- Purpose: the floor of a servo's gear train. It joins motor, output bearing, angle sensor and gear pins.
- Datum: middle of the case's top face, x toward the output, z up.
- It plugs into a cover: octagon 38.2 x 17.8 mm, corners cut by 5.4 mm. A 0.6 mm rubber ring, the case ring, lies round the octagon on the case's top face, against the deck's edge.
- Two M2 top screws run from the cover into the case at x = 3.1, y = ±7.7.
- The case has two milled flats at x = 10, 16.5 mm apart and 2.3 mm deep, to place the deck; the bay below is 16 mm wide.
- Motor below at x = -10: pilot 5 x 1 mm, M1.6 threads at y = ±6, pinion 4.14 mm across up to z = 3.1.
- That pinion drives a 15.1 mm wheel at x = -1, z = 2 to 3. The wheel's pin stands in a 5 mm bush.
- A 2 mm pin at x = -10.45 starts at z = 4. Its gear sits at z = 6.7 and leaves a radius of 4 mm free below.
- Output at x = 10: bearing 12 x 3 mm from z = -3.3, 280 N; below it a sensor of 11.96 mm. Above the bearing the output has a collar of 6.6 mm.
- The sensor, a potentiometer, is held by two 1.4 x 5 mm screws at a radius of 7.5 mm, 22.5° from the x axis. A key 1.5 mm wide and 1.2 mm high, toward +y, sets its angle.
- The output's lug, 2.5 mm wide and reaching 7.35 mm from its axis, sweeps z = 1.1 to 4.6 and must stop at ±90° against 3.77 N m.
- Bearing, bush and motor centres within 0.03 mm.
- 10,000 a year.

So many seats on both sides of one plate suit a moulding in PA6-GF30. The seats of motor, bush and bearing are then cut in one set-up, which is how their centres keep to 0.03 mm.

The plate is 1.7 mm thick. The second pin stands only 0.45 mm from the motor's axis, right above its pinion. A hood 6.7 mm across therefore covers the pinion and carries the pin in a boss. It stays within the 4 mm left free by the gear above, and the room for the first wheel cuts a window in it where the two mesh.

Round the output the deck rises to z = 4.4 and forms two solid shoulders. The lug meets about 13 mm² at a lever of 5.3 mm: 3.77 N m gives 55 MPa.

Below, a sleeve with 1.5 mm walls has a single 11.97 mm bore. The bearing presses into it, and the sensor follows with 0.01 mm of play, so both share the shaft's axis.

The part in CadQuery (millimetres):

```python
"""Gear deck."""

import math
import cadquery as cq

WIDTH = 20
DRAFT = 0.5
SLOPE = math.tan(math.radians(DRAFT))
ROOM_L, ROOM_W, ROOM_CUT, ROOM_R = 38.2, 17.8, 5.4, 2.5  # the octagon inside the case ring
LEAD_IN = 0.3
FIT = 0.03  # play of pilots and running fits, on the diameter
OUTPUT_X = 10
MIDDLE_X = OUTPUT_X - 11
REAR_X = MIDDLE_X - 9.45
MOTOR_X = MIDDLE_X - 9
DECK_T, DECK_PLAY = 1.7, 0.05
MOTOR_PINION_Z = 1.6
SECOND_PINION_Z = 6.7
OUTPUT_Z = 4.6
END_PLAY = 0.2
PIN_D = 2
REAR_PIN_L = 9.8
REAR_PIN_Z = 4
BUSH_D = 5
LOWER_BEARING, LOWER_BEARING_Z = (6, 12, 3), -3.3
DECK_SEAT_D = LOWER_BEARING[1] - 0.03
COLLAR_D = 6.6
RELIEF_D = 9.6
RELIEF = 0.1
LUG_R, LUG_W, LUG_H = 7.35, 2.5, 3.5
STOP_TOP, STOP_R, STOP_Y, TRACK_Z = OUTPUT_Z - END_PLAY, 8.6, 2.6, OUTPUT_Z - LUG_H - END_PLAY
TOP_SCREW_AT = [(3.1, 7.7), (3.1, -7.7)]
M2_CLEAR = 2.2
SCREW_BOSS_R = 2
GUIDE_W = 16.5
MOTOR_PILOT = 5
MOTOR_PILOT_H = 1
MOTOR_SCREW_Y = 6
M1_6_CLEAR = 1.8
MOTOR_HEAD_D = 3
HOOD_D, HOOD_ROOM_D, HOOD_ROOM_Z, HOOD_Z, REAR_BOSS_D, WHEEL_ROOM = 6.7, 4.7, 3.3, 4.4, 4.4, 7.75
SLEEVE_D, SLEEVE_END, GUIDE_PAD_L, GUIDE_PAD_H, GUIDE_PLAY = 15, -6.5, 2, 2, 0.1
POT_SCREW_R = 7.5
POT_TURN = 22.5
POT_BOSS_D = 3.1
POT_KEY_W = 1.5
POT_KEY_H = 1.2
POT_SCREW_AT = [(side * POT_SCREW_R * math.cos(math.radians(POT_TURN)), side * POT_SCREW_R * math.sin(math.radians(POT_TURN))) for side in (-1, 1)]
POT_SCREW_L = 5
POT_PILOT = 1.1
ON_BASE = (True, True, False)


def turned(x, points):
    """A half section (radius, z) revolved about the upright axis at x."""
    return cq.Workplane("XZ", origin=(x, 0, 0)).polyline(points).close().revolve()


def room_outline(grow=0):
    """The octagon that a case ring is stretched round, grown all round."""
    return (
        cq.Sketch()
        .rect(ROOM_L + 2 * grow, ROOM_W + 2 * grow)
        .vertices()
        .chamfer(ROOM_CUT + grow * (2 - math.sqrt(2)))
        .reset()
        .vertices()
        .fillet(ROOM_R + grow)
        .reset()
    )


def hood_room(stock=0):
    """The seat of the motor's pilot, less stock, and above it the room for the pinion."""
    seat = (MOTOR_PILOT + FIT) / 2
    return turned(MOTOR_X, [(0, 0), (seat + LEAD_IN, 0), (seat - stock, LEAD_IN + stock), (seat - stock, MOTOR_PILOT_H + RELIEF),
                            (HOOD_ROOM_D / 2, MOTOR_PINION_Z), (HOOD_ROOM_D / 2 - 0.02, HOOD_ROOM_Z), (0, HOOD_ROOM_Z)])


def sleeve_room(stock=0):
    """One bore for the lower bearing and the potentiometer, less stock; above it a relief for the inner ring, and the collar's hole."""
    seat, shoulder, hole = DECK_SEAT_D / 2 - stock, LOWER_BEARING_Z + LOWER_BEARING[2], COLLAR_D / 2 + END_PLAY
    return turned(OUTPUT_X, [(0, SLEEVE_END), (seat + LEAD_IN + stock, SLEEVE_END), (seat, SLEEVE_END + LEAD_IN + stock), (seat - stock / 2, shoulder - stock),
                             (RELIEF_D / 2, shoulder - stock), (RELIEF_D / 2, shoulder + 2 * RELIEF),
                             (hole, shoulder + 2 * RELIEF), (hole + STOP_TOP * SLOPE, STOP_TOP), (0, STOP_TOP)])


stock = 0

outline, pier_end = room_outline(-DECK_PLAY / 2), TOP_SCREW_AT[0][0] + SCREW_BOSS_R + LEAD_IN

# Plate: a pilot in the gear cover and the inner wall of the case ring, notched for the top screws
deck = cq.Workplane().placeSketch(outline).extrude(DECK_T, taper=DRAFT).faces(">Z").edges().chamfer(LEAD_IN)
for x, y in TOP_SCREW_AT:
    notch = (
        cq.Workplane()
        .center(x, math.copysign(WIDTH / 2, y))
        .slot2D(WIDTH - 2 * abs(y) + M2_CLEAR, M2_CLEAR, 90)
        .extrude(DECK_T)
    )
    deck = deck.cut(notch)

# Raised end: the two shoulders of the stop, and the wall round the lug's track that ties them
end = (
    cq.Workplane()
    .placeSketch(outline)
    .extrude(STOP_TOP, taper=DRAFT)
    .faces(">Z")
    .edges()
    .chamfer(LEAD_IN)
    .intersect(cq.Workplane(origin=(pier_end, 0, 0)).box(WIDTH, WIDTH, WIDTH, centered=(False, True, True)))
    .union(cq.Workplane(obj=cq.Solid.makeCone(STOP_R, STOP_R - STOP_TOP * SLOPE, STOP_TOP, cq.Vector(OUTPUT_X, 0, 0))))
    .cut(cq.Workplane(origin=(OUTPUT_X - STOP_R, 0, DECK_T)).box(2 * STOP_R, 2 * STOP_Y, STOP_TOP, centered=ON_BASE))
)
track_r = LUG_R + END_PLAY
track_y = math.sqrt(track_r**2 - (LUG_W / 2) ** 2)
track = (
    cq.Workplane(origin=(OUTPUT_X, 0, STOP_TOP))
    .moveTo(-LUG_W / 2, -track_y)
    .threePointArc((track_r, 0), (-LUG_W / 2, track_y))
    .close()
    .extrude(TRACK_Z - STOP_TOP, taper=DRAFT)
)
deck = deck.union(end).cut(track)

# Hood over the motor pinion, with the boss of the rear pin
deck = (
    deck.union(cq.Workplane(origin=(MOTOR_X, 0, DECK_T)).circle(HOOD_D / 2).extrude(HOOD_Z - DECK_T))
    .union(cq.Workplane(origin=(REAR_X, 0, HOOD_Z)).circle(REAR_BOSS_D / 2).extrude(SECOND_PINION_Z - HOOD_Z))
    .cut(hood_room(stock))
    .cut(cq.Workplane(origin=(REAR_X, 0, REAR_PIN_Z)).circle(PIN_D / 2).extrude(REAR_PIN_L))
    .cut(cq.Workplane(origin=(MIDDLE_X, 0, 0)).circle(BUSH_D / 2 - stock).extrude(DECK_T))
    .copyWorkplane(cq.Workplane(origin=(MOTOR_X, 0, DECK_T)))
    .pushPoints([(0, side * MOTOR_SCREW_Y) for side in (-1, 1)])
    .cskHole(M1_6_CLEAR, MOTOR_HEAD_D, 90)
)

# Room for the first wheel, which opens the hood
wheel_h = SECOND_PINION_Z - DECK_T
deck = deck.cut(cq.Workplane(obj=cq.Solid.makeCone(WHEEL_ROOM, WHEEL_ROOM + wheel_h * SLOPE, wheel_h, cq.Vector(MIDDLE_X, 0, DECK_T))))

# Two pads between the case's milled flats; the motor in its seat is the other register
pads = (
    cq.Workplane(origin=(OUTPUT_X, 0, -GUIDE_PAD_H))
    .box(GUIDE_PAD_L, GUIDE_W - GUIDE_PLAY, GUIDE_PAD_H, centered=ON_BASE)
    .edges("|X and <Z")
    .chamfer(LEAD_IN)
)

# Sleeve of the lower bearing and the potentiometer, with its screw bosses and a slot for its key
sleeve_outline = cq.Sketch().circle(SLEEVE_D / 2).push(POT_SCREW_AT).circle(POT_BOSS_D / 2).reset().clean()
sleeve = cq.Workplane(origin=(OUTPUT_X, 0, 0)).placeSketch(sleeve_outline).extrude(SLEEVE_END, taper=DRAFT)
sleeve_foot = cq.Workplane(origin=(OUTPUT_X, 0, SLEEVE_END))
deck = (
    deck.union(pads)
    .union(sleeve)
    .cut(sleeve_room(stock))
    .cut(sleeve_foot.box(POT_KEY_W + 2 * RELIEF, SLEEVE_D, POT_KEY_H + END_PLAY, centered=(True, False, False)))
    .cut(cq.Workplane(origin=(OUTPUT_X, 0, SLEEVE_END)).pushPoints(POT_SCREW_AT).circle(POT_PILOT / 2).extrude(POT_SCREW_L))
)

result = deck
```
